- Holds a film reel's bearing housing above the edge of a machine's side plate.
- Datum: the reel's axis, and the side plate's outer face, on which the arm lies.
- Side plate: upper edge 219 mm below the axis; M6 threads 230 and 250 mm below it, 19 mm to either side.
- Housing: a 44 mm spigot, 15 mm long, enters from the plate's side. Its flange has four M5 threads on a 54 mm circle, at 45°.
- A 44 mm brake pad rubs on the spigot's far end, so nothing may stand in front of that end within the pad's circle.
- Load: while a roll is changed the shaft is free at its other end; 120 N then hangs 215 mm inside the plate's face.
- 20 a year.

The arm is a straight bar of 6061, 60 mm wide and 15 mm thick. That thickness equals the spigot's length, so the housing's end comes flush and the brake pad runs on it freely.

Changing a roll is the worst case: 120 N x 215 mm = 26 N m bends the bar across its thin side. With 60 x 15² / 6 = 2,250 mm³ that gives about 11 MPa, and about 26 MPa across the bore and its lower screw holes, where 1,000 mm³ is left.

At the top a 44 mm bore locates the housing, with four 5.5 mm holes round it. The bar ends 28 mm above the axis. At the foot it laps 43 mm over the side plate, where four M6 screws sit in counterbores. The full length is 290 mm.

The bar is milled from plate in two set-ups and then anodised.

The part in FreeCAD (millimetres):

```python
"""Reel arm. The reel's axis is its origin."""

from math import cos, radians, sin

import FreeCAD as App
import Part
from FreeCAD import Vector

RIGHT = Vector(1, 0, 0)
LEFT = Vector(-1, 0, 0)


def ring(diameter, count, first=0):
    return [(diameter / 2 * cos(radians(first + k * 360 / count)), diameter / 2 * sin(radians(first + k * 360 / count))) for k in range(count)]


CLEARANCE = {3: 3.4, 4: 4.5, 5: 5.5, 6: 6.6, 8: 9}
COUNTERBORE = {4: (8, 4.5), 5: (10, 5.5), 6: (11, 6.5), 8: (15, 9)}
LEAD_IN = 0.5
REEL, ARM, ARM_N, ARM_SCREWS = (311, 422), (15, 60), (160, 450), [(u, n) for u in (-19, 19) for n in (172, 192)]
REEL_HOUSING = (44, 26)
REEL_HOUSING_HOLES = ring(54, 4, 45)


def about(size, middle=0):
    return middle - size / 2, middle + size / 2


def block(x, y, z):
    return Part.makeBox(abs(x[1] - x[0]), abs(y[1] - y[0]), abs(z[1] - z[0]), Vector(min(x), min(y), min(z)))


def hole(shape, way, points, d, depth):
    """Holes in the face that looks toward way."""
    return shape.cut([Part.makeCylinder(d / 2, depth, Vector(*point), way * -1) for point in points])


def cone(shape, way, points, d, mouth):
    return shape.cut([Part.makeCone(mouth / 2, d / 2, (mouth - d) / 2, Vector(*point), way * -1) for point in points])


def counterbored(shape, way, points, size, depth):
    shape = hole(shape, way, points, CLEARANCE[size], depth)
    return hole(shape, way, points, *COUNTERBORE[size])


def seat(shape, way, points, d, depth):
    """H7 bore with a lead-in."""
    shape = hole(shape, way, points, d, depth)
    return cone(shape, way, points, d, d + 2 * LEAD_IN)


thick, width = ARM
piece = block((0, thick), about(width), [n - REEL[1] for n in ARM_N])
piece = seat(piece, LEFT, [(0, 0, 0)], REEL_HOUSING[0], thick)
piece = hole(piece, LEFT, [(0, u, v) for u, v in REEL_HOUSING_HOLES], CLEARANCE[5], thick)
piece = counterbored(piece, RIGHT, [(thick, u, n - REEL[1]) for u, n in ARM_SCREWS], 6, thick)

result = piece
Part.show(result)
```
